This plate tops the carrier of a cart's steered axle. From the axle's middle, along and across travel: 20 mm kingpins with 48 mm heads, each held by three M5 screws on a 35 mm circle, stand at (0, ±225); 20 mm thick side walls, 88 mm wide, support it at ±165 across, with M8 screws at ±34 along and a 6 mm dowel between; four M10 bolts from above come at (±28, ±89.5). A steering gearbox sits on top at (-10, 0), with a 40 mm pilot and four M6 on a 62 mm circle, and its encoder hangs below on two M4 screws at ±31 across. Each kingpin's wheel pushes up with 2.6 kN; frame rails lie 19 mm above the plate's seat, from 102 to 132 mm across, and the plate must tilt 2.5° beneath them; 200 a year, outdoors.

Headroom and bending pull the thickness in opposite directions. Tilting 2.5° takes 132 x sin 2.5° = 6 mm of the 19 mm below the rails, so about 13 mm is the limit. The wheel's push acts 60 mm outside the screws of the side walls: 2.6 kN x 60 mm = 156 Nm. Their holes leave 88 - 2 x 9 - 6 = 64 mm of width. At 12 mm thickness that gives 102 MPa, which 6061-T6 bears easily; 8 mm would give 228 MPa and too little thread for the M10 bolts. I choose 12 mm.

The outline is 88 mm wide over the side walls and tapers to 28 mm radii round the kingpins, just beyond their heads. It is cut by laser. Kingpin and dowel holes are reamed, as they set the steering geometry. The M10, M5 and M4 holes are tapped in the plate, so no nuts are needed in the cramped space below. Anodising protects it from spray.

CAD program (CadQuery, mm):

```python
"""Upper plate."""

import math
import cadquery as cq

KINGPIN_Y = 225
CLEAR = {3: 3.4, 4: 4.5, 5: 5.5, 6: 6.6, 8: 9, 10: 11}
LEAD_IN = 0.5
TUBE = 30
FRAME_Y = 132  # outer faces
INNER_Y = FRAME_Y - TUBE
LUG = 25
AXLE_BOLTS = [(u, y) for u in (-28, 28) for y in (LUG / 2 - INNER_Y, INNER_Y - LUG / 2)]
CARRIER_T = 12
CARRIER_W, CARRIER_TIP_R = 88, 28
CHEEK_Y, CHEEK_T = 155, 20
CHEEK_MID = CHEEK_Y + CHEEK_T / 2
CHEEK_SCREW_U = 34
CHEEK_SCREWS = [(u, y) for u in (-CHEEK_SCREW_U, CHEEK_SCREW_U) for y in (-CHEEK_MID, CHEEK_MID)]
DOWELS = [(0, -CHEEK_MID), (0, CHEEK_MID)]
DOWEL_D = 6
KINGPINS = [(0, -KINGPIN_Y), (0, KINGPIN_Y)]
KINGPIN_D = 20
KINGPIN_PCD = 35
KINGPIN_CLOCK = 30
CRANK_U = -10
GEARBOX_PILOT = 40
GEARBOX_PCD = 62
ANGLE_SENSOR_SCREWS = [(0, -31), (0, 31)]


def circle_of(d, count, start=0, middle=(0, 0)):
    turns = [math.radians(start + k * 360 / count) for k in range(count)]
    return [(middle[0] + d / 2 * math.cos(a), middle[1] + d / 2 * math.sin(a)) for a in turns]


def shifted(points, by):
    return [(x + by[0], y + by[1]) for x, y in points]


def kingpin_screws():
    left = circle_of(KINGPIN_PCD, 3, KINGPIN_CLOCK, KINGPINS[1])
    return left + [(-u, -y) for u, y in left]


def carrier_plate():
    r, tip_r = CARRIER_W / 2, CARRIER_TIP_R
    end_y = CHEEK_Y + CHEEK_T
    # where the tapering sides touch the end circle and the tip circle
    lean = math.acos((r - tip_r) / (KINGPIN_Y - end_y))
    ax, ay = r * math.sin(lean), end_y + r * math.cos(lean)
    bx, by = tip_r * math.sin(lean), KINGPIN_Y + tip_r * math.cos(lean)
    return (
        cq.Workplane("XY")
        .moveTo(r, -end_y)
        .lineTo(r, end_y)
        .tangentArcPoint((ax, ay), relative=False)
        .lineTo(bx, by)
        .tangentArcPoint((-bx, by), relative=False)
        .lineTo(-ax, ay)
        .tangentArcPoint((-r, end_y), relative=False)
        .lineTo(-r, -end_y)
        .tangentArcPoint((-ax, -ay), relative=False)
        .lineTo(-bx, -by)
        .tangentArcPoint((bx, -by), relative=False)
        .lineTo(ax, -ay)
        .tangentArcPoint((r, -end_y), relative=False)
        .close()
        .extrude(CARRIER_T)
        .faces(">Z")
        .workplane(origin=(0, 0, 0))
        .pushPoints(KINGPINS)
        .cskHole(KINGPIN_D, KINGPIN_D + 2 * LEAD_IN, 90)
        .pushPoints(kingpin_screws())
        .hole(5)
        .pushPoints(CHEEK_SCREWS)
        .hole(CLEAR[8])
        .pushPoints(DOWELS)
        .hole(DOWEL_D)
    )


result = (
    carrier_plate()
    .pushPoints(AXLE_BOLTS)
    .hole(10)
    .pushPoints([(CRANK_U, 0)])
    .hole(GEARBOX_PILOT + 0.3)
    .pushPoints(circle_of(GEARBOX_PCD, 4, 45, (CRANK_U, 0)))
    .hole(CLEAR[6])
    .pushPoints(shifted(ANGLE_SENSOR_SCREWS, (CRANK_U, 0)))
    .hole(4)
)
```
